This part fixes a wheel gearmotor to the side wall of a mower's plastic chassis and supports the 12 mm wheel shaft near the wheel. Measured outward from the wall's face, the wheel hub begins at 42 mm and the wheel's middle lies at 66 mm; knocks there reach 300 N. The wall has a 42.4 mm opening in a flat 50 mm face, and four pilot holes for 3.5 mm screws on a 31 mm radius, at 45° to the vertical. The 42 mm gearmotor ends level with the face, with a 22 mm pilot 2 mm high and four M3 threads on a 35 mm circle, in line with the vertical and horizontal. A 12 × 21 × 5 mm bearing and a 12 × 21 × 4 mm lip seal are to be fitted. Rain and mud must stay out. Yearly need: 30,000.

The closer the bearing is to the wheel, the less the gearbox feels. The barrel ends 36 mm out, 6 mm short of the hub, with the seal outermost and the bearing seat starting at 26.5 mm.

If the gearbox steadies the shaft at the wall's face, a 300 N knock loads the bearing with 300 × 66 / 29 = 680 N. At the barrel's foot that bends with 680 × 25 = 17 N m. The ring there, 28 mm outside and 22 mm inside, sees about 13 MPa, little for zinc. A plastic seat would creep and loosen the bearing.

Four ribs run from the barrel to the 4 mm flange in line with the screw ears. A groove 1.15 mm deep takes a 45 × 1.5 mm O-ring against the wall, and small counterbores take O-rings round the M3 screws.

At 30,000 a year the part is die-cast, and only the bearing seat is bored, to 20.99 mm for a press fit.

CAD program (CadQuery, mm):

```python
"""Axle housing. It carries the gearmotor, and a bearing next to the wheel."""

import math
import cadquery as cq

DRAFT = 1  # on the flange and its ears
HOLE_DRAFT = 3
SCREW_SEAL = (6.4, 0.75)  # counterbore for an O-ring 4 x 1 round a screw
DRIVE_SCREW_R = 31
GEARMOTOR_PCD = 35
HOUSING_T, HOUSING_BEARING, HOUSING_SEAT = 4, 26.5, 20.99


def slope(degrees):
    return math.tan(math.radians(degrees))


def turned(profile):
    """A profile (radius, z) revolved about the upright axis."""
    return cq.Workplane("XZ").polyline(profile).close().revolve(360, (0, 0, 0), (0, 1, 0))


seat = HOUSING_BEARING

# flange and bearing tube
housing = turned(
    [
        (0, 0),
        (27, 0),
        (27 - HOUSING_T * slope(DRAFT), HOUSING_T),
        (14.1, HOUSING_T),
        (13.6, seat + 9.5),
        (0, seat + 9.5),
    ]
)
housing = housing.edges(cq.selectors.RadiusNthSelector(1)).fillet(0.5)

ear = (
    cq.Workplane("XY")
    .placeSketch(cq.Sketch().rect(19, 11).vertices().fillet(5.4))
    .extrude(HOUSING_T, taper=DRAFT)
    .translate((DRIVE_SCREW_R - 4, 0, 0))
)
rib = (
    cq.Workplane("XY", origin=(0, 0, HOUSING_T))
    .moveTo((12 + 26) / 2, 0)
    .rect(26 - 12, 2.8)
    .workplane(offset=seat + 4 - HOUSING_T)
    .moveTo((12 + 14.5) / 2, 0)
    .rect(14.5 - 12, 1.8)
    .loft()
)
for a in range(45, 360, 90):
    housing = housing.union(ear.rotate((0, 0, 0), (0, 0, 1), a))
    housing = housing.union(rib.rotate((0, 0, 0), (0, 0, 1), a))

# bore and bearing seat
housing = housing.cut(
    turned(
        [
            (0, 0),
            (11.4, 0),
            (11.08, 0.4),
            (10.4, seat - 2.5),
            (9.4, seat - 2.5),
            (9.2, seat),
            (HOUSING_SEAT / 2, seat),
            (HOUSING_SEAT / 2, seat + 9),
            (10.9, seat + 9.5),
            (0, seat + 9.5),
        ]
    )
)
housing = housing.cut(turned([(22.25, 0), (24.45, 0), (24.35, 1.15), (22.35, 1.15)]))  # for the O-ring 45 x 1.5

# cored screw holes, widest at the face they are drawn from
drive_hole = cq.Solid.makeCone(4.2 / 2 - HOUSING_T * slope(HOLE_DRAFT), 4.2 / 2, HOUSING_T)
motor_hole = cq.Solid.makeCone(3.7 / 2 - HOUSING_T * slope(HOLE_DRAFT), 3.7 / 2, HOUSING_T)
seal_d, seal_depth = SCREW_SEAL
motor_seal = cq.Solid.makeCone(seal_d / 2, seal_d / 2 - seal_depth * slope(HOLE_DRAFT), seal_depth)

drive_screws = cq.Workplane("XY").polarArray(DRIVE_SCREW_R, 45, 360, 4)
motor_screws = cq.Workplane("XY").polarArray(GEARMOTOR_PCD / 2, 0, 360, 4)
housing = (
    housing.cut(drive_screws.eachpoint(lambda loc: drive_hole.moved(loc)))
    .cut(motor_screws.eachpoint(lambda loc: motor_hole.moved(loc)))
    .cut(motor_screws.eachpoint(lambda loc: motor_seal.moved(loc)))
)

result = housing
```
